This part carries everything inside a benchtop water purifier's cabinet, and its covers. Coordinates in mm: x right of the middle, y behind the front face, z up, bench at -2.

- Left: two 2 kg filters hang at z 400, x -82, y 94 and 200, on 44 mm screw squares, ports upward.
- Right, seats at x 12: pump (y 175, z 80), board (215, 304), 230 V supply (194, 392). Leaks must not reach the last two.
- Each on two screws 40 mm apart in y: inlet valve (57, 215), regulator (57, 300) and flush valve (190, 188) at x 12; pressure switch (147, 200) at x -12.
- Upright membrane housing: axis x 52, y 117.
- Fascia screws: y 27, x ±72, z 140 and 340.
- Right cover screws: x 131.5, at (78, 43), (242, 170), (74, 365), (231, 428), (172, 246).
- Door magnets: x -124, at (110, 40), (225, 40), (131, 437).
- Top cover magnets: x 0, y 110 and 210, z 452.
- Back, y 268, as (x, z): 17 mm holes for three unions at (-18, 128), (52, 128) and (26, 248), mains inlet 27.5 x 47 at (85, 335), 12.5 mm hole for the level socket at (85, 288).
- Feet: x ±88, y 84 and 221, z 8.
- 3,000 yearly.

Filters load from the left and the pump and electronics from the right, so a 3 mm upright web in the middle plane divides two open bays. It is one injection moulding in ABS V0, a flame-retardant grade because the mains supply sits inside.

The mould parts at the web. With 0.5° draft, a wall grows from 2.2 mm at its edge to 2.2 + 2 x 1.0 = 4.2 mm at the web. Drawn from one side over the full 230 mm, it would reach 6.2 mm.

The filters hang from a shelf joined to the web and to the front and back walls, with two ribs under it. In the right bay a floor at z 268, a wall at y 164 and a 3.2 mm roof shield supply and board from the water parts. Wires enter by a 30 x 23 mm notch in the floor's edge, which a rubber grommet must fill, and a foam seal on the side cover closes the open side.

Towers reach out to the side cover and door. Each is cored from the opposite bay, which leaves walls of about 2.2 mm. The door's towers end in cones that guide it on, and each holds a magnet.

The model, in CadQuery:

```python
"""Chassis."""

from math import atan2, degrees, hypot, radians, tan
import cadquery as cq

MID, KNEE, KNEE_R = 239, 370, 120  # the side view is symmetric about MID; the facets begin at KNEE
FRONT_LEAN, BACK_LEAN = 20, 17
SIDE_TOP = 460
PANEL_HALF = 115
DRAFT = 0.5
SLOPE = tan(radians(DRAFT))
PORT_HOLE = 17
CHIN_GAP = 2
BACK, BACK_KNEE = 268, 390
FASCIA_SCREWS = [(x, z) for x in (-72, 72) for z in (140, 340)]
LID_MAGNET_YS = (110, 210)
CHASSIS_FRONT, CHASSIS_TOP, WEB, RIM, BAY_R = 27, 452, 3, 2.2, 1.6
FOOT_X, FOOT_YS, FOOT_D, FOOT_H, FOOT_RUNNER = 88, (84, 221), 20, 10, 32
SHELF_Z, SHELF_RIB, SHELF_RIB_YS, DRY_Y, DRY_Z, ROOF = 400, 13, (135, 159), 164, 268, 3.2
COVER_TOWERS, COVER_SEAT = [(78, 43), (242, 170), (74, 365), (231, 428), (172, 246)], 131.5
DOOR_TOWERS = [(110, 40), (225, 40), (131, 437)]
DOOR_SEAT = 124
TOWER_ROOT = 10
TOWER_TIP = 8
MAGNET_D = 8
MAGNET_SEAT = 8.25
MAGNET_POCKET = 3.2
BOSS_X = 12
LINE_X = 26
EAR = 20
RISER_Y = 57
INLET_VALVE_AT, REGULATOR_AT, SWITCH_AT, FLUSH_VALVE_AT = (RISER_Y, 215), (RISER_Y, 300), (147, 200), (190, 188)
PUMP_AT = (175, 80)
PUMP_HOLES = (44, 72)
BOARD_AT = (215, 304)
BOARD_HOLES = (80, 50)
SUPPLY_AT, SUPPLY_HOLES = (194, 392), [(-21, -49), (21, 49)]
LINE_Z, DRAIN_Z, FEED_X = 128, 248, -18
MAINS_AT, MAINS_CUT, LEVEL_AT, SCREEN_LEAD_AT = (85, 335), (27.5, 47), (85, 288), (20, 345)  # as (x, z) on a wall
WIRE_GAP_X, WIRE_GAP_Y, WIRE_GAP_W, WIRE_GAP_DRAFT, SWITCH_LEAD_AT = 92, 212, 30, 3, (226, 212)
FILTER_X = -82
FILTER_YS = (94, 200)
HEAD_H = 41
HEAD_PORT_H = 46
HEAD_INLET = 28
HEAD_HOLES = 44
HOUSING_X = 52
HOUSING_Y = 117
CLIP_ZS = (60, 180)
CLIP_EAR = 18
BRACKET_Z = 256
BRACKET_EAR = 37
TUBE_HOLE = 14
PORT_BOSS = 10
ELBOW_H = 10
UNIONS_AT = [(FEED_X, LINE_Z), (HOUSING_X, LINE_Z), (LINE_X, DRAIN_Z)]  # feed, permeate, drain
SHELF = cq.Location((0, 0, SHELF_Z), (0, 1, 0), DRAFT)  # its drafted underside
FILTERS = [SHELF * cq.Location((FILTER_X, y, -HEAD_H), (0, 0, 1), turn) for y, turn in zip(FILTER_YS, (0, -90))]
HOUSING_Z = LINE_Z + ELBOW_H


def rise(run, angle):
    return run * tan(radians(angle))


def corners(width, height):
    return [(u * width / 2, v * height / 2) for u in (-1, 1) for v in (-1, 1)]


def outline(*points):
    """A polygon; the third number rounds that corner."""
    flat = [p[:2] for p in points]
    sketch = cq.Sketch().polygon([*flat, flat[0]])
    for u, v, radius in points:
        sketch = sketch.vertices(cq.selectors.NearestToPointSelector((u, v, 0))).fillet(radius).reset()
    return sketch


def turned(*points):
    """A solid about Z from (radius, z) corners."""
    return cq.Workplane("XZ").polyline(points).close().revolve(360, (0, 0, 0), (0, 1, 0)).val()


def boss(radius, hole, length):
    """A drafted boss that hangs from its end face at z = 0."""
    return turned((hole / 2, 0), (radius, 0), (radius + rise(length, 1), -length), (hole / 2, -length))


def about(centre, offsets):
    return [(centre[0] + u, centre[1] + v) for u, v in offsets]


EARS = [(-EAR, 0), (EAR, 0)]
CLIP_SCREWS = [(HOUSING_Y, HOUSING_Z + z + ear) for z in CLIP_ZS for ear in (-CLIP_EAR, CLIP_EAR)]
BRACKET_SCREWS = [(HOUSING_Y + ear, HOUSING_Z + BRACKET_Z) for ear in (-BRACKET_EAR, BRACKET_EAR)]
WEB_SCREWS = [*about(REGULATOR_AT, EARS), *about(INLET_VALVE_AT, EARS), *about(FLUSH_VALVE_AT, EARS),
              *about(SUPPLY_AT, SUPPLY_HOLES), *CLIP_SCREWS, *BRACKET_SCREWS]
PUMP_SCREWS, BOARD_SCREWS = about(PUMP_AT, corners(*PUMP_HOLES)), about(BOARD_AT, corners(*BOARD_HOLES))
HEAD_SCREWS = [hole for y in FILTER_YS for hole in about((FILTER_X, y), corners(HEAD_HOLES, HEAD_HOLES))]
HEAD_PORTS = [(place * cq.Location((HEAD_INLET, 0, HEAD_PORT_H))).toTuple()[0] for place in FILTERS]
TOP_LINE = SHELF_Z + HEAD_PORT_H - HEAD_H + ELBOW_H  # the level of the tubes over the shelf
CROSSINGS = [(RISER_Y, LINE_Z + 10), (RISER_Y + 12, TOP_LINE), (RISER_Y, PUMP_AT[1]), SWITCH_LEAD_AT]  # holes in the web


def chassis_view(inset):
    """The chassis from the side, with two runners for the feet."""
    front, back, top = CHASSIS_FRONT + inset, BACK - inset, SIDE_TOP - inset
    knee, back_knee = KNEE - rise(inset, FRONT_LEAN / 2), BACK_KNEE - rise(inset, BACK_LEAN / 2)
    upper = [(front, knee, KNEE_R - inset), (front + rise(top - knee, FRONT_LEAN), top, 8 - inset),
             (back - rise(top - back_knee, BACK_LEAN), top, 8 - inset), (back, back_knee, KNEE_R - inset)]
    lower = [(y, 2 * MID - z, r) for y, z, r in reversed(upper)]
    half, root = FOOT_RUNNER / 2 - inset, 2 * MID - top
    sole = FOOT_H - CHIN_GAP + PANEL_HALF * SLOPE - (FOOT_X - FOOT_D / 2) * SLOPE + inset
    runners = []
    for y in reversed(FOOT_YS):
        runners += [(y + half, root, RIM + inset), (y + half, sole, 6 - inset),
                    (y - half, sole, 6 - inset), (y - half, root, RIM + inset)]
    return outline(*upper, *lower[:2], *runners, *lower[2:])


def bay_wall(y, z, width, height):
    """A wall across a bay, centred on (y, z); it has this size at the open side and thickens toward the web."""
    depth = PANEL_HALF - WEB / 2
    growth = 2 * depth * SLOPE
    return (
        cq.Workplane("ZY", origin=(-WEB / 2, y, z))
        .rect(height + growth, width + growth)
        .extrude(depth, taper=DRAFT)
    )


def round_bay(room, *levels):
    """Rounds the corners of a bay: where its walls meet at these heights, and all along the web."""
    def along_walls(edge):
        centre = edge.Center()
        return 1 - PANEL_HALF < centre.x < -WEB and any(abs(centre.z - z) < RIM for z in levels)

    room = room.edges().filter(along_walls).fillet(BAY_R)
    return room.edges().filter(lambda edge: edge.Center().x > -WEB).fillet(WEB / 2)


def tower(length, lead_in=0):
    cone = [(TOWER_TIP - rise(lead_in, 30), length)] if lead_in else []
    return turned((0, 0), (TOWER_ROOT, 0), (TOWER_TIP, length - lead_in), *cone, (0, length))


def tower_core(length):
    return turned((0, -WEB), (TOWER_ROOT - 2.2, -WEB), (TOWER_TIP - 2.2, length), (0, length))


def on_web(solid, points, height=0, side=1):
    """Copies of a solid, square to the web at this height; side -1 is the filter side."""
    places = [cq.Location((side * height, y, z), (0, 1, 0), 90 * side) for y, z in points]
    return cq.Workplane(obj=cq.Compound.makeCompound([solid.moved(place) for place in places]))


above = cq.Workplane("XY").box(600, 600, 50, centered=(True, True, False))
pad = (
    cq.Workplane("YZ")
    .placeSketch(cq.Sketch().rect(MAGNET_D + 3, 2 * MAGNET_POCKET + 3).vertices().fillet(1.5))
    .extrude(MAGNET_D / 2 + 1.5, taper=1)
    .mirror("YZ", union=True)
    .cut(above)
)

chassis = (
    cq.Workplane("YZ")
    .placeSketch(chassis_view(-PANEL_HALF * SLOPE))
    .extrude(PANEL_HALF, taper=DRAFT)
    .mirror("YZ", union=True)
)
bay = (
    cq.Workplane("YZ", origin=(-PANEL_HALF, 0, 0))
    .placeSketch(chassis_view(RIM))
    .extrude(PANEL_HALF - WEB / 2, taper=DRAFT)
)

# Filter bay, with the ribbed shelf that the heads hang from
filter_bay = bay.cut(bay_wall(BACK / 2, SHELF_Z + PANEL_HALF * SLOPE + RIM / 2, BACK, RIM))
for y in SHELF_RIB_YS:
    filter_bay = filter_bay.cut(bay_wall(y, SHELF_Z + RIM - SHELF_RIB / 2, RIM - 0.6, SHELF_RIB))
chassis = chassis.cut(round_bay(filter_bay, SHELF_Z + RIM))

# Pump bay, with a dry corner for supply and board; its roof shields them when the top cover is off
dry_corner = (
    cq.Workplane("YZ", origin=(-PANEL_HALF, DRY_Y + RIM / 2, DRY_Z + RIM / 2))
    .rect(BACK, CHASSIS_TOP - ROOF - DRY_Z - RIM / 2, centered=False)
    .extrude(PANEL_HALF - WEB / 2, taper=DRAFT)
    .intersect(bay)
)
pump_bay = bay.cut(
    bay_wall(DRY_Y - RIM / 2 + BACK / 2, DRY_Z - RIM / 2 + MID / 2, BACK, MID)
).union(dry_corner)
pump_bay = pump_bay.edges(
    cq.selectors.NearestToPointSelector((-PANEL_HALF / 2, DRY_Y - RIM, DRY_Z - RIM))
).fillet(BAY_R + WEB)
pump_bay = round_bay(pump_bay, DRY_Z, CHASSIS_TOP - ROOF)
wire_gap = (
    cq.Workplane("YZ", origin=(-PANEL_HALF, WIRE_GAP_Y, DRY_Z))
    .rect(WIRE_GAP_W, WIRE_GAP_W)
    .extrude(PANEL_HALF - WIRE_GAP_X, taper=WIRE_GAP_DRAFT)
)
chassis = chassis.cut(pump_bay.union(wire_gap).mirror("YZ"))
chassis = chassis.cut(above.translate((0, 0, CHASSIS_TOP)))

# Screw bosses on the web
for holes, radius, pilot in ((WEB_SCREWS, 3.6, 2.7), (PUMP_SCREWS, 4.5, 3.3), (BOARD_SCREWS, 3, 2.3)):
    pilots = cq.Workplane("YZ", origin=(0.5, 0, 0)).pushPoints(holes).circle(pilot / 2).extrude(BOSS_X - 0.5)
    chassis = chassis.union(on_web(boss(radius, pilot, BOSS_X), holes, BOSS_X)).cut(pilots)
switch_screws = about(SWITCH_AT, EARS)
pilots = cq.Workplane("YZ", origin=(-BOSS_X, 0, 0)).pushPoints(switch_screws).circle(2.7 / 2).extrude(BOSS_X - 0.5)
chassis = chassis.union(on_web(boss(3.6, 2.7, BOSS_X), switch_screws, BOSS_X, side=-1)).cut(pilots)

# Towers for cover and door, cored from the other side
chassis = (
    chassis
    .union(on_web(tower(COVER_SEAT - 11.5), COVER_TOWERS))
    .union(on_web(boss(3.8, 2.7, 12), COVER_TOWERS, COVER_SEAT))
    .cut(on_web(tower_core(COVER_SEAT - 14), COVER_TOWERS))
)
door_magnets = (
    cq.Workplane("YZ", origin=(-DOOR_SEAT, 0, 0))
    .pushPoints(DOOR_TOWERS)
    .circle(MAGNET_SEAT / 2)
    .extrude(MAGNET_POCKET)
)
chassis = (
    chassis
    .union(on_web(tower(DOOR_SEAT, lead_in=4.5), DOOR_TOWERS, side=-1))
    .cut(on_web(tower_core(DOOR_SEAT - MAGNET_POCKET - 1.8), DOOR_TOWERS, side=-1))
    .cut(door_magnets)
)

# Bosses and towers are rounded at the web
chassis = (
    chassis.edges()
    .filter(lambda root: root.IsClosed() and abs(abs(root.Center().x) - WEB / 2) < 0.01)
    .fillet(RIM / 2)
)

# Pads on the web for the top cover's magnets
for y in LID_MAGNET_YS:
    chassis = chassis.union(pad.translate((0, y, CHASSIS_TOP)))
lid_magnets = (
    cq.Workplane("XY", origin=(0, 0, CHASSIS_TOP))
    .pushPoints([(0, y) for y in LID_MAGNET_YS])
    .circle(MAGNET_SEAT / 2)
    .extrude(-MAGNET_POCKET)
)
chassis = chassis.cut(lid_magnets)

# Openings
back_openings = (
    cq.Workplane("XZ", origin=(0, BACK - 5, 0))
    .pushPoints(UNIONS_AT)
    .circle(PORT_HOLE / 2)
    .pushPoints([LEVEL_AT])
    .circle(6.25)
    .pushPoints([MAINS_AT])  # IEC C14 inlet with fuse and switch
    .rect(*MAINS_CUT)
    .extrude(-8)
)
front_openings = (
    cq.Workplane("XZ", origin=(0, CHASSIS_FRONT + 5, 0))
    .pushPoints(FASCIA_SCREWS)
    .circle(2)
    .pushPoints([SCREEN_LEAD_AT])
    .circle(8)
    .extrude(8)
)
shelf_openings = (
    cq.Workplane("XY", origin=(0, 0, SHELF_Z - 1))
    .pushPoints(HEAD_SCREWS)
    .circle(2.25)
    .pushPoints([(-LINE_X - 2, SWITCH_AT[0] + 2)])
    .circle(TUBE_HOLE / 2)
)
for (inlet_x, inlet_y, _), y in zip(HEAD_PORTS, FILTER_YS):
    run_x, run_y = inlet_x - FILTER_X, inlet_y - y
    shelf_openings = shelf_openings.pushPoints([(FILTER_X + run_x / 2, y + run_y / 2)]).slot2D(
        hypot(run_x, run_y) + 2 * PORT_BOSS + 1, 2 * PORT_BOSS + 1, degrees(atan2(run_y, run_x))
    )
shelf_openings = shelf_openings.extrude(8)
crossings = cq.Workplane("YZ").pushPoints(CROSSINGS).circle(TUBE_HOLE / 2).extrude((WEB + 1) / 2, both=True)
chassis = chassis.cut(back_openings).cut(front_openings).cut(shelf_openings).cut(crossings)

result = chassis
```
